Design the tail section that carries four turning fins on an underwater vehicle. All sizes are in mm, with x forward from its aft face and radii from the hull axis.

The skin tapers from 113 across at x = 0 to 174 at x = 116. Four fin cartridges enter from outside at x = 70, 90° apart. Each has a 28 body, 17.5 long, that seats at radius 57, and an M25 x 1 thread below that. A 100 N hand load at radius 190 bends each one. Inside, each servo bracket bolts to a wall facing forward at x = 35, with two M3 screws 24 apart at height 34; the servos reach out to radius 35.

The tail cone's 84 spigot enters 22 from behind, with ten M3 screws on a 102 circle. In front is a socket of 164 bore, narrowing to 162, with eight M5 screws at x = 127, the first 22.5° from the top, and a slot at the bottom for a 4 mm dowel at x = 123. A 24 zinc disc is sunk into the skin. Inside, an M3 screw at x = 89 and radius 60 holds the lug of the bonding lead, which ties the other sections to the zinc. Proof pressure is 40 bar; we build 12 yearly.

The cartridges set the wall. They need 17.5 mm of depth and a shoulder, and the hand load puts 100 N x 133 mm = 13 N m into each seat. I leave the metal 27 mm thick at the fins, between the 154 mm skin and a 100 mm bore. That gives a full 28 mm seat with 7 mm of M25 thread beneath it.

The skin slopes, so the lead-in for the cartridge's O-ring ends at radius 72, just under the lowest edge of the opening. The ring is then squeezed evenly all round.

A 12 mm web stands behind the servo brackets. Their M3 holes stay blind in it. The anode's M4 hole, in the floor of its pocket, is blind too.

The section is turned from hollow 6061-T6 bar in line with both joints, and the four seats and the pocket are cut on the mill. The front spigot has two O-ring grooves, with the M5 holes outside them.

The part in FreeCAD (millimetres):

```python
"""Fin section. Here x runs forward from the vehicle's tail tip: the aft face, x = 0 in the brief, lies at 215."""

import math
import FreeCAD as App
import Part
from FreeCAD import Vector

FORE = Vector(1, 0, 0)
AFT = Vector(-1, 0, 0)
UP = Vector(0, 0, 1)
DOWN = Vector(0, 0, -1)
PITCH = {3: 0.5, 4: 0.7, 5: 0.8, 8: 1.25}  # ISO 261 coarse
SUNK_HEAD = {3: 6.72, 4: 8.96, 5: 11.2}  # ISO 10642
SUNK = 0.2  # countersunk heads lie this far under the skin
GROOVE_WIDTH = {1: 1.4, 1.5: 2, 2: 2.7, 2.5: 3.4, 3.5: 4.8}  # ISO 3601 housings, by cord
SQUEEZED = 0.8  # groove depth over cord
PIN_GRIP = 0.02  # a pressed pin's hole is reamed this much under size
DRILL_POINT = math.tan(math.radians(90 - 118 / 2))


def turned(outline):
    """A solid turned about z; its outline of (station, diameter) starts and ends on the axis."""
    corners = [Vector(d / 2, 0, z) for z, d in outline]
    return Part.Face(Part.makePolygon(corners + corners[:1])).revolve(Vector(), UP, 360)


def drilled(at, along, d, depth, tap=0, tap_depth=0):
    """The cutter for a hole as drills leave it, with its point and thread; depth is that of the full diameter."""
    mouth = tap or d
    thread = [(tap_depth, tap), (tap_depth, d)] if tap else []
    cutter = turned([(-1, 0), (-1, mouth), *thread, (depth, d), (depth + d / 2 * DRILL_POINT, 0)])
    cutter.Placement = App.Placement(at, App.Rotation(UP, along))
    return cutter


def tapped(at, along, m, engaged):
    """A tapped hole for a screw that enters by `engaged`."""
    return drilled(at, along, m - PITCH[m], engaged + 3.4 * PITCH[m], m, engaged + 1.7 * PITCH[m])


def rolled(point, angle):
    """The point turned about the hull axis; 90 degrees take the top to starboard."""
    return App.Rotation(FORE, angle).multVec(point)


def radial(x, r, angle):
    """Mouth and direction of a hole that points at the hull axis."""
    return rolled(Vector(x, 0, r), angle), rolled(DOWN, angle)


def rise(r, y):
    """Height of a circle of radius r at y from its middle."""
    return math.sqrt(r * r - y * y)


def groove(middle, d, cord):
    """An O-ring groove (from, to, root diameter) that seals on diameter d."""
    return middle - GROOVE_WIDTH[cord] / 2, middle + GROOVE_WIDTH[cord] / 2, d - 2 * SQUEEZED * cord


HULL_D = 200
HULL_R = HULL_D / 2
CONE_X, CONE_D, CONE_SLOPE, BLEND_R = 120, 56, 0.3, 750
BLEND_TO = CONE_X + (HULL_D - CONE_D) / 2 / CONE_SLOPE + BLEND_R * math.tan(math.atan(CONE_SLOPE) / 2)
BLEND_FROM = BLEND_TO - BLEND_R * math.sin(math.atan(CONE_SLOPE))


def tail_d(x):
    return CONE_D + 2 * CONE_SLOPE * (x - CONE_X) if x < BLEND_FROM else HULL_D - 2 * (BLEND_R - rise(BLEND_R, BLEND_TO - x))


RING_TAIL, TAIL_ANGLES = 342, [22.5 + 45 * k for k in range(8)]  # the front joint's screws
RING_SCREW_M, RING_SCREW_L = 5, 12
SCREW_SET = 11  # from seam to screws
SEAM_CONE = 215
SEAM_TAIL = RING_TAIL - SCREW_SET
TAIL_SPIGOT_D = 164
SPIGOT_L = 40
SEAL_STEP = 2  # the seal land is this much smaller, so that the O-rings clear the screw holes
HULL_CORD, SPIGOT_RINGS = 3.5, (23.5, 31.5)
TAIL_SCREW_R = tail_d(RING_TAIL - SUNK_HEAD[RING_SCREW_M] / 2) / 2
JOINT_PIN_ANGLE, JOINT_PIN_SET, JOINT_PIN_D, JOINT_PIN_L = 180, 7, 4, 10  # a dowel in each spigot lets the sections go together one way only


def spigot(seam, d):
    """The contour of a spigot with its O-ring grooves."""
    land = d - SEAL_STEP - 0.2
    line = [(seam, d - 0.2), (seam + 16.5, d - 0.2), (seam + 17.5, land)]
    for s in SPIGOT_RINGS:
        start, end, root = groove(seam + s, d - SEAL_STEP, HULL_CORD)
        line += [(start, land), (start, root), (end, root), (end, land)]
    return line + [(seam + SPIGOT_L - 3, land), (seam + SPIGOT_L, land - 2.2)]


def ring_taps(x, r, d, angles):
    """Blind, and on the wet side of the O-rings."""
    return [tapped(*radial(x, d / 2, a), RING_SCREW_M, RING_SCREW_L + SUNK - r + d / 2) for a in angles]


def joint_pin_hole(seam, d):
    return drilled(*radial(seam + JOINT_PIN_SET, d / 2, JOINT_PIN_ANGLE), JOINT_PIN_D - PIN_GRIP, JOINT_PIN_L / 2 + 2)


BOND_ANGLE = 45
BOND_SCREW_L = 6
BOND_LUG_T = 0.8
ANODE_D = 24
SCALLOP_R = 51
SCALLOP_ANGLES = range(0, 360, 36)
CONE_SPIGOT_D = 84
CONE_TO = 237
FIN_X, FIN_ANGLES = 285, (0, 90, 180, 270)
CARTRIDGE_D = 28
CARTRIDGE_M = 25
CARTRIDGE_SEAT = 57
MOUTH_D, MOUTH_Z, MOUTH_LEAD = 30, 72, 0.7  # the seat's O-ring lead-in lies under the lowest point of the sloping skin
CARTRIDGE_MOUTH = [(CARTRIDGE_SEAT - 15, 0), (CARTRIDGE_SEAT - 15, CARTRIDGE_M), (CARTRIDGE_SEAT, CARTRIDGE_M),
                   (CARTRIDGE_SEAT, CARTRIDGE_D), (MOUTH_Z - MOUTH_LEAD / math.tan(math.radians(30)), CARTRIDGE_D),
                   (MOUTH_Z, CARTRIDGE_D + 2 * MOUTH_LEAD), (MOUTH_Z, MOUTH_D), (HULL_R, MOUTH_D), (HULL_R, 0)]
SERVO_WALL_X, SERVO_ROOM_TO = 250, 304
BRACKET_SCREWS = [(-12, 34), (12, 34)]
TAIL_ANODE_X, TAIL_ANODE_ANGLE, TAIL_ANODE_Z = 275, 225, 63  # sunk between the lower rudder and the port plane
FIN_SECTION_CONE = [(SEAM_CONE, tail_d(SEAM_CONE), 0.3), (BLEND_FROM, tail_d(BLEND_FROM))]
FIN_SECTION_SPIGOT = [(SEAM_TAIL, tail_d(SEAM_TAIL)), *spigot(SEAM_TAIL, TAIL_SPIGOT_D)]
FIN_SECTION_IN = [(SEAM_CONE, CONE_SPIGOT_D + 1.8), (SEAM_CONE + 2.5, CONE_SPIGOT_D), (CONE_TO + 1, CONE_SPIGOT_D), (CONE_TO + 1, 60, 1), (SERVO_WALL_X, 60, 1), (SERVO_WALL_X, 100), (SERVO_ROOM_TO, 100, 1),
                  (SERVO_ROOM_TO, 138), (350, 138), (355, 148), (SEAM_TAIL + SPIGOT_L, 148, 1)]
FIN_SECTION_BOND = tapped(rolled(Vector(SERVO_ROOM_TO, 0, 60), BOND_ANGLE), AFT, 3, BOND_SCREW_L - BOND_LUG_T)
FIN_SECTION_HOLES = [*(tapped(rolled(Vector(SEAM_CONE, 0, SCALLOP_R), a), FORE, 3, 8) for a in SCALLOP_ANGLES),
                     *(tapped(rolled(Vector(SERVO_WALL_X, y, z), a), AFT, 3, 6) for a in FIN_ANGLES for y, z in BRACKET_SCREWS),
                     *ring_taps(RING_TAIL, TAIL_SCREW_R, TAIL_SPIGOT_D, TAIL_ANGLES), joint_pin_hole(SEAM_TAIL, TAIL_SPIGOT_D), FIN_SECTION_BOND]
TAIL_ANODE_TAP = tapped(*radial(TAIL_ANODE_X, TAIL_ANODE_Z, TAIL_ANODE_ANGLE), 4, 6)


def contour(points, bore=False):
    """The corners of a turned contour, given as (station, diameter, chamfer), with its chamfers drawn in."""
    marks = [Vector(p[0], p[1] / 2, 0) for p in points]
    face = Vector(0, 1 if bore else -1, 0)
    line = []
    for k, at in enumerate(marks):
        if len(points[k]) > 2:
            ways = [(marks[n] - at).normalize() if 0 <= n < len(marks) else face for n in (k - 1, k + 1)]
            line += [at + way * points[k][2] for way in ways]
        else:
            line.append(at)
    return line


# The half section runs from the front seam round the spigot and back through the bore; the blend arc closes it
rim = contour(FIN_SECTION_SPIGOT) + contour(FIN_SECTION_IN, bore=True)[::-1] + contour(FIN_SECTION_CONE)
blend_x = (BLEND_FROM + SEAM_TAIL) / 2
blend = Part.Arc(rim[-1], Vector(blend_x, tail_d(blend_x) / 2, 0), rim[0]).toShape()
half = Part.Face(Part.Wire(Part.makePolygon(rim).Edges + [blend]))
section = half.revolve(Vector(), FORE, 360)

bores = []
for angle in FIN_ANGLES:
    cartridge = turned(CARTRIDGE_MOUTH)
    cartridge.Placement = App.Placement(Vector(FIN_X, 0, 0), App.Rotation(FORE, angle))
    bores.append(cartridge)
bores.append(Part.makeCylinder((ANODE_D + 2) / 2, HULL_R - TAIL_ANODE_Z, *radial(TAIL_ANODE_X, HULL_R, TAIL_ANODE_ANGLE)))
section = section.cut(bores)
section = section.cut([*FIN_SECTION_HOLES, TAIL_ANODE_TAP])

result = section.removeSplitter()
Part.show(result)
```
